- Takes the lever's push down to a pump stem, and leads the liquid from the stem forward to a nozzle.
- Datum: pump axis, 4.8 mm above the fixed stem guide at rest. Stroke 4.6 mm.
- Stem: 5.1 mm outside, enters from below up to 6.7, with a 0.1 mm bead at 4.2.
- Lever: a rounded edge presses down at 31.2 and slides from 1.8 mm behind the axis to 1.6 ahead, with up to 110 N.
- Nozzle: horizontal, axis at 27.4. Its socket starts 5.5 mm ahead, is 15.5 deep and narrows from 5.8 to 5.2 mm, with a 0.1 mm groove 2.5 in.
- Lock: a ledge with an 8.0 mm hole, top at 3.2, inside a 10.3 mm bore. Open, it has 3.8 mm keyways left and right. Locked, it must stop the actuator within 0.5 mm.
- Joints hold 6 bar without glue.
- Yearly number: 5 million.

This is an elbow with a flat top, moulded in PP. The leg is 7.6 mm across and slides in the lock's 8.0 mm hole. Round the stem's seat, where it is thinnest, 110 N gives 110 / 26 mm² = 4 MPa in compression. The lever also bends the leg, most at full stroke, when the lock's ledge steadies it at 7.8, just above the seat. The lever then presses 1.6 mm ahead of the axis and, at a friction of about 0.3 for PP on PP, drags forward 23.4 mm above the ledge. That is 110 × (1.6 + 0.3 × 23.4) = 948 N·mm over 42 mm³, or 23 MPa, and compression adds 110 / 37 mm² = 3 MPa there. The sum, about 26 MPa, is under PP's yield of some 30 MPa, but with little to spare. The leg's thick wall may sink.

Two lugs, 3.4 mm wide and 2.6 high, pass the keyways with 0.2 mm a side. Their underside is at 3.3, so the lock's ledge stops them after 0.1 mm. Each carries 55 N over a root of about 8.8 mm², or 6 MPa in shear. They bear on the ledge at about 20 MPa, which is high for warm PP.

The passages taper toward the elbow, where two core pins meet: 3.2 to 2.8 mm up the leg, and 2.7 to 2.2 mm back along the spout. A gusset 2.4 mm thick fills the inner corner.

Both joints have 0.1 mm interference on the diameter: a 5.0 mm seat for the stem, and a spout that tapers from 5.9 to 5.3 mm. A bead or groove in each holds it against pressure.

The model, in CadQuery:

```python
"""Actuator."""

import cadquery as cq

WALL = 1.2
PLAY = 0.2  # between moulded pieces that move
PRESS = 0.1  # interference of the pressed joints, on the diameter
RING = 0.1  # each pressed joint has a bead this high, which snaps into a groove as deep
STROKE = 4.2
PRIME = 0.4
TRAVEL = STROKE + PRIME
STEM_TOP_Z = 63
STEM_TIP_R = 2.55
STEM_RING_Z = 60.5
DECK_Z = 48
TOWER_H = 10.2
GUIDE_H = 3.5
LEDGE_H = 1.3
KEYWAY_W = 3.8
LEG_R, NOZZLE_Z = 3.8, 83.7
FOOT_Z, LEG_BORE, GUSSET_H = DECK_Z + GUIDE_H + TRAVEL + PLAY, (1.6, 1.4), 7.5
LUG_W, LUG_H, LUG_R, LUG_GAP, LUG_LEAD = KEYWAY_W - 2 * PLAY, 2.6, 4.95, 0.1, 0.25
SPOUT_X, SPOUT_L, SPOUT_R, SPOUT_TIP_R, SPOUT_BORE, SPOUT_RING_AT = -5.5, 15.5, 2.95, 2.65, (1.1, 1.35), 2.5
SPOUT_RING_R = SPOUT_R - (SPOUT_R - SPOUT_TIP_R) * SPOUT_RING_AT / SPOUT_L


def bulge(r, z):
    """Points of a bead or its groove on a seat of radius r, upward."""
    return (r, z - 0.5), (r + RING, z - 0.15), (r + RING, z + 0.15), (r, z + 0.5)


def turned_z(*points):
    """A solid turned about the Z axis from (r, z) points."""
    return cq.Workplane("XZ").polyline(points).close().revolve(360, (0, 0), (0, 1))


def turned_spout(*points):
    """A solid turned about the spout's axis from (r, distance from the leg's axis) points."""
    return (
        cq.Workplane("XY", origin=(0, 0, axis_z))
        .polyline([(-d, r) for r, d in points])
        .close()
        .revolve(360, (0, 0), (1, 0))
    )


axis_z, seat, seat_r = NOZZLE_Z - FOOT_Z, STEM_TOP_Z - FOOT_Z, STEM_TIP_R - PRESS / 2
top, root = axis_z + LEG_R, -SPOUT_X

# lock lugs, with a lead-in for the ledge
lugs = (
    cq.Workplane("XY", origin=(0, 0, DECK_Z + TOWER_H + LEDGE_H + LUG_GAP - FOOT_Z))
    .box(LUG_W, 2 * LUG_R + 1, LUG_H, centered=(True, True, False))
    .faces("<Z")
    .edges("|Y")
    .chamfer(LUG_LEAD)
    .intersect(cq.Workplane("XY").circle(LUG_R).extrude(top))
)

leg = cq.Workplane("XY").circle(LEG_R).extrude(top).faces("<Z or >Z").edges().chamfer(0.3)

spout = turned_spout(
    (0, 0), (LEG_R - 0.4, 0), (LEG_R - 0.4, root), (SPOUT_R, root),
    *bulge(SPOUT_RING_R, root + SPOUT_RING_AT), (SPOUT_TIP_R, root + SPOUT_L), (0, root + SPOUT_L),
)

# gusset in the elbow
gusset = (
    cq.Workplane("XZ")
    .polyline([(SPOUT_X, axis_z), (SPOUT_X, axis_z - LEG_R), (PLAY - LEG_R, axis_z - GUSSET_H), (0, axis_z)])
    .close()
    .extrude(WALL, both=True)
)

spout_bore = turned_spout((0, 0), (SPOUT_BORE[0], 0), (SPOUT_BORE[1], root + SPOUT_L), (0, root + SPOUT_L))

leg_bore = turned_z(
    (0, 0), (seat_r + 0.25, 0), (seat_r, 0.6), *bulge(seat_r, STEM_RING_Z - FOOT_Z), (seat_r, seat),
    (LEG_BORE[0], seat), (LEG_BORE[1], top - 1.6), (0, top - 1.6),
)

result = leg.union(lugs).union(spout).union(gusset).cut(spout_bore).cut(leg_bore)
```
